Behind the calf of a prosthetic leg, a battery pack of about 0.3 kg must lift off for charging and go back in the same place; a strap 20 mm wide, round leg and pack, presses it on, and the holder has to locate it against swings of 2 g, or some 6 N. With heights from the pack's foot, the pack is 74 mm wide and 124 high, and has two studs on its centreline at 25 and 90 mm, each 6 mm across and 2 mm long. Four screw heads, 4.2 mm across, also stand 1.8 mm out of its front face, 28 mm to each side of the centreline at 8.5 and 115.5 mm. Its cable leaves one side at 31 mm through a 9 mm grommet centred 11 mm behind the pack's front face, and the holder is stuck to the leg by a foam pad of 36 × 50 mm centred at 57.5 mm. Sweat and rain reach it; 500 a year.

Since the strap does the holding, this part only has to locate the pack and can be thin. It is a 2 mm plate of PC-ABS, flat in front for the foam pad, with a lip along each side.

Two holes of 6.3 mm take the studs, which stop the pack from sliding up or down. The plate is as thick as the studs are long, so they don't stand out toward the leg.

The lips stand 74.4 mm apart and reach 4 mm back along the pack's sides. They keep it from twisting, and end 2.5 mm short of the cable's grommet. They open outward by 2°, which guides the pack in and frees the part from its mould. Their ends are sloped, so that they don't catch clothing. The plate's own four corners stand 2.2 mm out past the pack's sides, and would catch it if they were square, so they are rounded to 3 mm.

The holder runs from 11 to 103 mm, between the pack's screw heads: it clears the lower pair by 0.4 mm and the upper pair by 10 mm. All its features face one way, so a plain two-part mould without slides makes it.

The model, in CadQuery:

```python
"""Battery holder."""

import math
import cadquery as cq


def tan(degrees):
    return math.tan(math.radians(degrees))


PACK_W = 74
PACK_H = 124
PACK_WALL = 2
PACK_STUDS, STUD_D = (25, 90), 6
HOLDER_FROM = 11
HOLDER_TO = 103
HOLDER_LIP = 4
HOLDER_R = 3  # the plate's corners, which would catch clothing if they were square


def peg(y, z, x0, x1, d, taper):
    """A round feature along x, of diameter d at x0, that widens toward x1 by the angle taper."""
    length = abs(x1 - x0)
    return cq.Solid.makeCone(d / 2, d / 2 + length * tan(taper), length, cq.Vector(x0, y, z), cq.Vector(x1 - x0, 0, 0))


inside, outside, lean = PACK_W / 2 + 0.2, PACK_W / 2 + 0.2 + PACK_WALL, HOLDER_LIP * tan(2)
half = [(0, inside), (HOLDER_LIP, inside + lean), (HOLDER_LIP, outside - lean), (-PACK_WALL, outside)]

holder = (
    cq.Workplane("XY")
    .polyline(half + [(x, -y) for x, y in half[::-1]])
    .close()
    .extrude(PACK_H)
    .edges("|Z")
    .edges(">X")
    .fillet(0.6)
)

ends = (
    cq.Workplane("XZ")
    .polyline([
        (-PACK_WALL, HOLDER_FROM),
        (0.5, HOLDER_FROM + 0.06),
        (HOLDER_LIP + 1, HOLDER_FROM + 4),
        (HOLDER_LIP + 1, HOLDER_TO - 4),
        (0.5, HOLDER_TO - 0.06),
        (-PACK_WALL, HOLDER_TO),
    ])
    .close()
    .extrude(PACK_W, both=True)
)

# 0.05 clear of the sides and ends, so that it trims only the corners
plate = cq.Sketch().rect(2 * outside + 0.1, HOLDER_TO - HOLDER_FROM + 0.1).vertices().fillet(HOLDER_R)
corners = (
    cq.Workplane("YZ", origin=(-PACK_WALL, 0, (HOLDER_FROM + HOLDER_TO) / 2))
    .placeSketch(plate)
    .extrude(PACK_WALL + HOLDER_LIP + 1, taper=1)
)

holder = holder.intersect(ends).intersect(corners)
for z in PACK_STUDS:
    holder = holder.cut(cq.Workplane(obj=peg(0, z, 0, -PACK_WALL, STUD_D + 0.3, -3)))

result = holder
```
